A grinding machine's table rolls on a 90 degree vee way. This part keeps the rollers of that way in place.

- Rollers: 14 on each flank, 8 mm in diameter and 12 mm long, spaced 46 mm along the way. Their axes point up the flank, and their middles lie 22 mm up it from the vee's root.
- The upper and lower flanks are parallel, 8 mm apart. The lower flanks end 33.9 mm from the root.
- The table travels 274 mm and the rollers half as far. End wipers leave room for a length of 650 mm.
- The part carries no table load. It must not slide down either flank or rub on the upper way.
- It runs in way oil, behind wipers.
- 40 a year.

Two flat strips, one on each flank, would slide down to the root and take their rollers along. I make one strip and bend it to the vee, so that each wing holds up the other.

It is laser-cut from 3.42 mm brass, which runs kindly on the cast iron ways, and bent once along its middle. Lying on the lower flank, it leaves 8 - 3.42 = 4.6 mm to the upper one.

Each pocket is 12.4 x 8.4 mm, 0.4 mm larger than its roller both ways. The wings reach 31.5 mm up the flanks, which leaves a 3.3 mm land outside the pockets and stays within the way. The inside bend radius equals the thickness. The pockets start 9 mm beyond the bend, so bending does not distort them. At 644 mm the cage fits between the wipers.

The model, in CadQuery:

```python
"""Vee cage. One strip, bent to the vee: each wing keeps the other, with its rollers, from sliding down its flank."""

from math import cos, radians, sin, sqrt
import cadquery as cq

ROLLER_D, ROLLER_L, ROLLERS, ROLLER_PITCH = 8, 12, 14, 46
CAGE_W = 19
CAGE_T = 3.42
VEE_TRACK = 22


def polar(r, angle, centre=(0, 0)):
    return centre[0] + r * cos(radians(angle)), centre[1] + r * sin(radians(angle))


POCKET_PLAY = 0.4

edge = polar(VEE_TRACK + CAGE_W / 2, 45)
lip = polar(CAGE_T, 135, edge)
fold = CAGE_T * sqrt(2)  # height of the inside corner before it is rounded

cage = (
    cq.Workplane("XZ")
    .polyline([(-edge[0], edge[1]), (0, 0), edge, lip, (0, fold), (-lip[0], lip[1])])
    .close()
    .extrude(ROLLERS * ROLLER_PITCH / 2, both=True)
    .edges("<Z")
    .fillet(2 * CAGE_T)
    .edges(cq.selectors.NearestToPointSelector((0, 0, fold)))
    .fillet(CAGE_T)
)

for side in (1, -1):
    wing = cq.Plane(origin=(0, 0, 0), xDir=(1, 0, side), normal=(-side, 0, 1))
    pockets = (
        cq.Workplane(wing)
        .workplane(offset=CAGE_T / 2)
        .center(VEE_TRACK * side, 0)
        .rarray(1, ROLLER_PITCH, 1, ROLLERS)
        .box(ROLLER_L + POCKET_PLAY, ROLLER_D + POCKET_PLAY, ROLLER_D)
    )
    cage = cage.cut(pockets)

result = cage
```
